- Keeps a live copper rod from touching the steel housing that leads it into a vacuum chamber, and backs up the rod's seal ring.
- Datum: the rod's axis; z 0 at the step inside the housing, up toward the vacuum.
- Housing: 8 mm bore from z 0 to its top at z 20; 10 mm bore below z 0, from where this part is put in.
- Rod: 6 mm, 10 V, up to 40 A.
- Seal ring, 5.5 x 2.5 mm, lies below this part and needs 3 mm of length. The pressure ring under it ends at z -6.
- A live post, 12 mm across, sits on the rod from z 28 up.
- Air pressure pushes ring and bush upward with 5 N (0.101 MPa x 50 mm²).
- Rod near 80 °C in use, 140 °C at worst. Ethanol vapour; little outgassing allowed.
- 120 a year.

At 10 V a thin wall insulates well enough; what matters is that it stays in place and keeps its shape when warm. PEEK does so at 140 °C, stands ethanol and gives off little gas. The bush is turned from rod, which suits a plain round part at 120 a year.

- **Sleeve, 7.9 mm outside, 6.1 mm inside:** 0.05 mm of play a side to housing and rod, and a 0.9 mm wall between them.
- **Top at z 22:** it stands 2 mm above the housing, so the way over the surface from rod to steel is nearly 3 mm, not just the wall's 0.9 mm. It still ends 6 mm below the post.
- **Shoulder, 9.9 x 3 mm:** rests against the housing's step, so the vacuum can't draw the bush in. Its lower face, at z -3, closes the top of the seal ring's groove and leaves the ring its 3 mm.

Small chamfers at the ends ease it into the housing and over the rod.

The model, in build123d:

```python
"""Insulating bush. Here the housing's step is at z -16, not at z 0: add 16 mm for heights from the step."""

from build123d import *

FINE_EDGE = 0.2
EDGE = 0.3
FEED_BORE, FEED_GLAND, FEED_STEP = 8, 10, -16
ROD_D = 6
SPACER_T = 3
BUSH_TOP = 6
ON_FACE = (Align.CENTER, Align.CENTER, Align.MIN)


def outline(plane, *corners):
    """A face through corners (u, v), or (u, v, radius) for a rounded one."""
    with BuildSketch(plane) as sketch:
        Polygon(*[c[:2] for c in corners], align=None)
        for u, v, radius in [c for c in corners if len(c) == 3]:
            fillet(sketch.vertices().sort_by_distance((u, v, 0))[0], radius)
    return sketch.sketch


def half_section(*corners):
    """The (r, z) section of a turned piece."""
    return outline(Plane.XZ, *corners)


def bar(d, z0, z1, edge=0):
    """A round length along z, with both edges broken."""
    with BuildPart() as p:
        with Locations((0, 0, z0)):
            Cylinder(d / 2, z1 - z0, align=ON_FACE)
        if edge:
            chamfer(p.edges().filter_by(GeomType.CIRCLE), edge)
    return p.part


def sunk(d, z0, z1, edge=EDGE):
    """A hole along z that goes through, with both mouths chamfered."""
    r = d / 2
    with BuildPart() as p:
        revolve(half_section((0, z0), (r + edge, z0), (r, z0 + edge), (r, z1 - edge), (r + edge, z1), (0, z1)), Axis.Z)
    return p.part


INSULATOR_D, INSULATOR_BORE = FEED_GLAND - 0.1, ROD_D + 0.1

with BuildPart() as p:
    add(bar(FEED_BORE - 0.1, FEED_STEP - SPACER_T, BUSH_TOP, EDGE))
    add(bar(INSULATOR_D, FEED_STEP - SPACER_T, FEED_STEP, FINE_EDGE))
    add(sunk(INSULATOR_BORE, FEED_STEP - SPACER_T, BUSH_TOP, FINE_EDGE), mode=Mode.SUBTRACT)

result = p.part
```
